- The core of a hoist's handle: it carries the whole load, and a sliding grip runs on it.
- Datum: the top face of the swivel below, which has an M12 thread 17 mm deep.
- From 0 to 152 mm is the grip's space. It runs on two linear ball bushes for a 16 mm shaft, which sweep 18 to 56 mm and 96 to 134 mm.
- From 152 to 182 mm the handle's foot surrounds the rod, with a 16.4 mm bore. A 6 mm flange with a 12.4 mm bore lies on top of it, and then a load cell with an M12 thread 18 mm deep.
- Worst load: 1.5 kN of pull, plus the hand's side push.
- It must be possible to hold the rod while its lower joint is tightened, before the grip goes on.
- Indoors, used all shift.
- 120 a year.

Balls rolling on a soft rod would soon mark it, so it starts as hardened and ground 16 mm shaft, bought to size. Only the ends are turned, down to M12. A sharp upper end of the full diameter would catch the balls as the bushes go on, so it has a 0.5 mm chamfer. That still leaves the shoulder a seat 1.3 mm wide round the flange's bore.

The full diameter is 182 mm long, so its upper shoulder lies level with the handle's foot and clamps the flange against the load cell. The lower stud is 15 mm long and the upper one 21 mm, 6 of them for the flange. Both end short of the bottom of their threads, so the shoulders seat first.

The weakest sections are the 9.5 mm undercuts beside the shoulders. There 1.5 kN gives 21 MPa. The hand's side push bends them too. A hard push, taken as 200 N and shared between the rope above and the hook below, puts about 20 N m on each, or 238 MPa if the undercut took it alone. Together that is about 260 MPa. The soft core of such a shaft yields at about 340 MPa, and the tightened shoulders take part of the bending, so a hard push leaves it straight. Pushed to and fro all shift, it could still crack at the undercuts' corners if they were sharp, so they have a 0.8 mm radius. Everyday steering, taken as 50 N, then gives 60 MPa of bending, or about 110 MPa at the corners, and such a core bears about 200 MPa however often it comes.

A 4 mm cross hole takes a tommy bar for tightening the lower joint. It sits 91 mm up, between the two ball bushes, and the upper one stops 3 mm short of it.

The model, in FreeCAD:

```python
"""Handle rod, upright; z = 0 is the lower stud's end, 15 mm below the brief's datum."""

import FreeCAD as App
import Part
from FreeCAD import Vector

BREAK = 0.5  # lead-in chamfer on turned edges
UNDERCUT_R = 0.8  # radius in the corners of a groove, against cracks
STUD_L = 15
STUD_D = 12
GROOVE_D = 9.5
GROOVE_L = 3
ROD_D = 16
ROD_L = 182
ROD_FLANGE_T = 6
ROD_TOP = STUD_L + ROD_L + ROD_FLANGE_T + STUD_L
TOMMY_HOLE_D = 4

# The short taper at the top of the full diameter leads the ball bushes on
HANDLE_ROD = [
    (0, 0),
    (STUD_D / 2 - BREAK, 0),
    (STUD_D / 2, BREAK),
    (STUD_D / 2, STUD_L - GROOVE_L),
    (GROOVE_D / 2, STUD_L - GROOVE_L),
    (GROOVE_D / 2, STUD_L),
    (ROD_D / 2, STUD_L),
    (ROD_D / 2, STUD_L + ROD_L - BREAK),
    (ROD_D / 2 - BREAK, STUD_L + ROD_L),
    (GROOVE_D / 2, STUD_L + ROD_L),
    (GROOVE_D / 2, STUD_L + ROD_L + GROOVE_L),
    (STUD_D / 2, STUD_L + ROD_L + GROOVE_L),
    (STUD_D / 2, ROD_TOP - BREAK),
    (STUD_D / 2 - BREAK, ROD_TOP),
    (0, ROD_TOP),
]


def turned(corners):
    """Revolves a closed (radius, z) line about the z axis."""
    points = [Vector(r, 0, z) for r, z in corners]
    half_section = Part.Face(Part.makePolygon(points + points[:1]))
    return half_section.revolve(Vector(0, 0, 0), Vector(0, 0, 1), 360)


rod = turned(HANDLE_ROD)

# A groove's corners are rounded
groove_corners = [e for e in rod.Edges
                  if isinstance(e.Curve, Part.Circle) and abs(e.Curve.Radius - GROOVE_D / 2) < 1e-4]
rod = rod.makeFillet(UNDERCUT_R, groove_corners)

# Tommy bar hole, right through the rod
tommy_hole = Part.makeCylinder(TOMMY_HOLE_D / 2, ROD_D + 2,
                               Vector(ROD_D / 2 + 1, 0, STUD_L + ROD_L / 2), Vector(-1, 0, 0))

result = rod.cut(tommy_hole)
Part.show(result)
```
